Two parallel beams inside a wash-down cell carry a linear slide across their front ends and, between them, the box on which a spray arm stands.

Measured rearward from the slide's centreline:
- Pillars 68 mm high, with M6 threads in their tops, at 12 and 240 mm.
- The slide's underside is 98 mm above the cell's floor. Its rail is 54 mm wide and held by clamps with M5 screws at 35 mm before and behind the centreline; the clamps reach out to 43 mm.
- The box's side has M4 nuts at 70 and 215 mm, 83 mm above the floor.
- The cell's rear wall is at 267 mm.

One beam carries up to 150 N when the arm leans over it. The clamps' places along the beam should stay adjustable. Ten a year, in spray water.

Between pillar tops at 68 mm and the slide at 98 mm there is room for a 30 mm beam. Slotted 30 mm aluminium profile fits exactly, and its top slot takes nuts for the rail clamps anywhere along its length, which gives the adjustment for nothing. It is only sawn and drilled.

The length is 311 mm: from 49 mm before the centreline, past the clamps, to 262 mm behind it, 5 mm short of the wall.

Two 6.6 mm holes go down to the pillars. An M6 head is wider than the 8.2 mm slot, so each hole has an 11 mm counterbore to the slot's floor, and the heads lie below the slide. Two 4.5 mm cross holes at mid-height meet the box; M4 heads fit inside the slot as it is.

With 150 N in the middle of the 228 mm span the moment is 8.6 Nm, little for this section.

The part in build123d (millimetres):

```python
"""Support. Z = 0 is its rear end, 262 mm behind the slide's centreline; Z runs forward and Y up."""

import math
from dataclasses import dataclass
from functools import cache
from build123d import *

FRAME, FRAME_TOP = 600, 752  # height of the stand
FOOT_H, LOW_RAIL_Z = 30, 200
FOOT_PLATE_T = 12


@dataclass(frozen=True)
class Profile:
    """A slotted aluminium profile."""
    side: float
    slot: float
    lip: float
    cavity: float
    cavity_deep: float
    slot_deep: float
    core: float
    wall: float


P45 = Profile(45, 10.2, 4.5, 20, 8.5, 12.5, 10.2, 1.7)  # slot 10
P30 = Profile(30, 8.2, 2.1, 16.5, 4.8, 9, 6.8, 1.6)  # slot 8
LEG_XY = (FRAME - P45.side) / 2
LEG_Z = FOOT_H + FOOT_PLATE_T
LEG_L = FRAME_TOP - P45.side - LEG_Z
CROSS_RAIL_L = FRAME - 2 * P45.side
STANDOFF_YS = (12, 240)
SUPPORT_FRONT = -49
SUPPORT_REAR = 262
OUTRIGGER_FRONT, OUTRIGGER_L, OUTRIGGER_SCREW_Y, POST_L = -188, 228, 22, 84
BOX_SCREW_YS = (70, 215)
COARSE = {3: 0.5, 4: 0.7, 5: 0.8, 6: 1.0, 8: 1.25, 12: 1.75}
UP, DOWN = (0, 0, 1), (0, 0, -1)
BOTH = (-1, 1)


@dataclass(frozen=True)
class Drilled:
    """A drilled hole. thread: the depth that is tapped; seat: a counterbore's diameter and depth; sink: a countersink's diameter."""
    at: tuple
    along: tuple
    d: float
    depth: float
    through: bool = False
    thread: float = 0
    fine: float = 0
    seat: tuple = ()
    sink: float = 0

    @property
    def pitch(self):
        return self.fine or COARSE[self.d]

    @property
    def drill(self):
        return math.floor((self.d - self.pitch) * 20 + 0.5) / 20 if self.thread else self.d


def at(origin, z=UP, x=None):
    return Plane(origin=origin, z_dir=z, x_dir=x).location


def polar(r, angle):
    return r * math.cos(math.radians(angle)), r * math.sin(math.radians(angle))


def outline(points, radius=0):
    """A face through the points, with its corners rounded: one radius for all, or one for each."""
    face = Face(Wire.make_polygon([(x, y, 0) for x, y in points]))
    for point, r in zip(points, radius if isinstance(radius, list) else [radius] * len(points)):
        if r:
            face = face.fillet_2d(r, [face.vertices().sort_by_distance((*point, 0))[0]])
    return face if face.normal_at().Z > 0 else -face


def spin(outer, inner=(), mode=Mode.ADD, place=Location()):
    """Revolves a turned section about Z; outer and inner are (radius, z) from the lower end up."""
    inner = list(inner) or [(0, outer[0][1]), (0, outer[-1][1])]
    points = list(dict.fromkeys([*outer, *inner[::-1]]))
    add(place * Solid.revolve(Plane.XZ * outline(points), 360, Axis.Z), mode=mode)


def drill(holes):
    for h in holes:
        r = h.drill / 2
        mouth = [(h.d / 2, 0)]
        if h.seat:
            mouth = [(h.seat[0] / 2, 0), (h.seat[0] / 2, h.seat[1]), (h.d / 2, h.seat[1])]
        if h.sink:
            mouth = [(h.sink / 2, 0), (h.d / 2, (h.sink - h.d) / 2)]
        if h.through:
            floor = [(h.d / 2, h.depth)]
        else:
            floor = [(h.d / 2, h.thread), (r, h.thread)] * bool(h.thread) + [(r, h.depth), (0, h.depth + 0.6 * r)]
        spin(mouth + floor, mode=Mode.SUBTRACT, place=at(h.at, h.along))


def mirrored(half):
    """A whole outline from its half at +X."""
    return list(dict.fromkeys([*half, *((-x, y) for x, y in half[::-1])]))


def turned_by(points, angle):
    c, s = polar(1, angle)
    return [(x * c - y * s, x * s + y * c) for x, y in points]


@cache
def profile_section(p):
    h, floor = p.side / 2, p.side / 2 - p.slot_deep
    groove = mirrored([(p.slot / 2, h), (p.slot / 2, h - p.lip), (p.cavity / 2, h - p.lip), (p.cavity / 2, h - p.cavity_deep), (p.cavity / 2 - p.slot_deep + p.cavity_deep, floor)])
    a, b = p.cavity / 2 + p.wall, h - p.wall
    tail = [(a, a + 1.9), (6.6, 8.5), (8.5, 6.6), (a + 1.9, a)] if p is P45 else [(a, a)]
    ear = mirrored([(0.9, 4), (0.9, 6.2), (1.7, 7), (1.7, 8.3)])
    with BuildSketch() as section:
        RectangleRounded(p.side, p.side, p.side / 15)
        Circle(p.core / 2, mode=Mode.SUBTRACT)
        for angle in range(0, 360, 90):
            add(outline(turned_by(groove, angle)), mode=Mode.SUBTRACT)
            add(outline(turned_by([*tail, (b, a), (b, b), (a, b)], angle), 0.6), mode=Mode.SUBTRACT)
            if p is P45:
                add(outline(turned_by(ear, angle)), mode=Mode.SUBTRACT)
    return section.face()


def cross_hole(p, z, screw, along=(0, -1, 0)):
    """A screw across a profile; its head lies on the floor of the slot."""
    clear, head = {4: (4.5, 0), 6: (6.6, 11), 8: (9, 14), 12: (13, 19)}[screw]
    return Drilled((-along[0] * p.side / 2, -along[1] * p.side / 2, z), along, clear, p.side, through=True, seat=(head, p.slot_deep) if head else ())


def core_thread(p, z, along):
    return Drilled((0, 0, z), along, 12 if p is P45 else 8, 30, through=True, thread=30)


def profile_bar(p, length, holes):
    with BuildPart() as bar:
        extrude(profile_section(p), amount=length)
        drill(holes)
    return bar.part


SUPPORT_L = SUPPORT_REAR - SUPPORT_FRONT
BARS = {
    "leg": (P45, LEG_L, [core_thread(P45, 0, UP), core_thread(P45, LEG_L, DOWN), cross_hole(P45, LOW_RAIL_Z - LEG_Z, 12)]),
    "side_rail": (P45, FRAME, [cross_hole(P45, FRAME / 2 + s * LEG_XY, 12) for s in BOTH]),
    "cross_rail": (P45, CROSS_RAIL_L, [core_thread(P45, 0, UP), core_thread(P45, CROSS_RAIL_L, DOWN)]),
    "support": (P30, SUPPORT_L, [*(cross_hole(P30, SUPPORT_REAR - y, 6) for y in STANDOFF_YS), *(cross_hole(P30, SUPPORT_REAR - y, 4, (-1, 0, 0)) for y in BOX_SCREW_YS)]),
    "outrigger": (P30, OUTRIGGER_L, [*(cross_hole(P30, OUTRIGGER_FRONT + OUTRIGGER_L + s * OUTRIGGER_SCREW_Y, 6) for s in BOTH), cross_hole(P30, OUTRIGGER_L - P30.side / 2, 8, (0, 1, 0))]),
    "post": (P30, POST_L, [core_thread(P30, 0, UP)]),
}

result = profile_bar(*BARS['support'])
```
